One spring closes the gripper of a strapping tool and lifts its lever back to rest. It acts on an arm that turns with the gripper shaft.

Datum: the shaft's axis, x toward the tail, z up.
- It sits round a loose bush, 16 mm outside and 14 mm long, between the arm's hub and a wall. They are 14.6 mm apart.
- One end pushes up the arm's 3 mm peg, 17 mm from the axis and 64 degrees above x when closed.
- The other end rests on the frame's sloping floor, near x 30, z -2.
- Opening turns the arm down by 47 degrees.
- Torque: at least 0.5 N m closed and at most 2 N m open. The hand works against it at every release.
- 6,000 a year.

A torsion spring fits round the bush and needs no fixings: one straight leg lies under the peg and the other on the floor.

With 2.5 mm spring steel wire at a mean radius of 10.3 mm, about 4.5 turns take up 14.2 mm of the 14.6 mm available. The rate is then about 22.5 N mm per degree. Fitted with 30 degrees of preload, the spring gives 0.68 N m closed. Another 47 degrees bring it to about 1.7 N m, inside both limits.

Opening winds the coil tighter. Its inside starts 1 mm clear of the bush and shrinks by about 0.3 mm, so it never binds. The highest stress is about 1,250 MPa at the coil's inner side, fully open.

The legs are 14.5 mm long to the peg and 28.6 mm to the floor. The model shows the spring as fitted, with the gripper closed. Wound to that shape it would have no preload: it must be wound with the peg's leg 30 degrees further up, at a mean radius of 10.5 mm.

The model, in CadQuery:

```python
"""Main spring, as fitted with the gripper closed.

The origin is on the shaft's axis; x runs toward the tail, y up (the brief's z) and z along the shaft, toward the strap.
"""

import math
import cadquery as cq


def polar(r, angle):
    return cq.Vector(r * math.cos(math.radians(angle)), r * math.sin(math.radians(angle)), 0)


WINDLASS = cq.Vector(49, 30)
SHAFT = cq.Vector(95.5, 26.5)
LEVER_ANGLE = 30
LEVER_LOW = 9
GRIP_START = 53.5
SKIN = 1.5
GRIP_LOW = LEVER_LOW - SKIN
SAG = 1.4  # degrees by which the underside of the lever's grip falls away toward its end
CROSS_PIN_D = 3
ARM_L = 49.5
ROLLER_D = 11
HEADROOM = (WINDLASS + polar(GRIP_START, LEVER_ANGLE) + polar(GRIP_LOW, LEVER_ANGLE + 90) - SHAFT).dot(polar(1, LEVER_ANGLE - SAG + 90))
ARM_ANGLE = LEVER_ANGLE - SAG + math.degrees(math.asin((HEADROOM - ROLLER_D / 2) / ARM_L))  # the roller touches the grip
PEG_AT = 17
WIRE = 2.5
SPRING_R = 10.3
COIL_GAP = 1.04
ARM_LEG_ANGLE = ARM_ANGLE - math.degrees(math.asin((SPRING_R + (WIRE + CROSS_PIN_D) / 2) / PEG_AT))
MAIN_SPRING = (WIRE, SPRING_R, 4, (14.5, ARM_LEG_ANGLE), (28.6, 18))


def spring_wrap(coils, first, last):
    return 360 * coils + 180 + last[1] - first[1]


def spring_path(wire, r, coils, first, last):
    """From the tip of the first leg, round the coils and away from the strap, to the tip of the last."""
    pitch = COIL_GAP * wire
    helix = cq.Wire.makeHelix(
        pitch, pitch * spring_wrap(coils, first, last) / 360, r, dir=cq.Vector(0, 0, -1), lefthand=True
    )
    coil = helix.Edges()[0]
    start = math.degrees(math.atan2(coil.startPoint().y, coil.startPoint().x))
    coil = coil.rotate(cq.Vector(0, 0, 0), cq.Vector(0, 0, 1), first[1] + 90 - start)
    first_leg = cq.Edge.makeLine(coil.startPoint() + polar(*first), coil.startPoint())
    last_leg = cq.Edge.makeLine(coil.endPoint(), coil.endPoint() + polar(*last))
    return cq.Wire.assembleEdges([first_leg, coil, last_leg])


def torsion_spring(wire, *sizes):
    path = spring_path(wire, *sizes)
    section = cq.Plane(origin=path.startPoint(), normal=path.tangentAt(0))
    return cq.Workplane(section).circle(wire / 2).sweep(path, transition="transformed")


result = torsion_spring(*MAIN_SPRING)
```
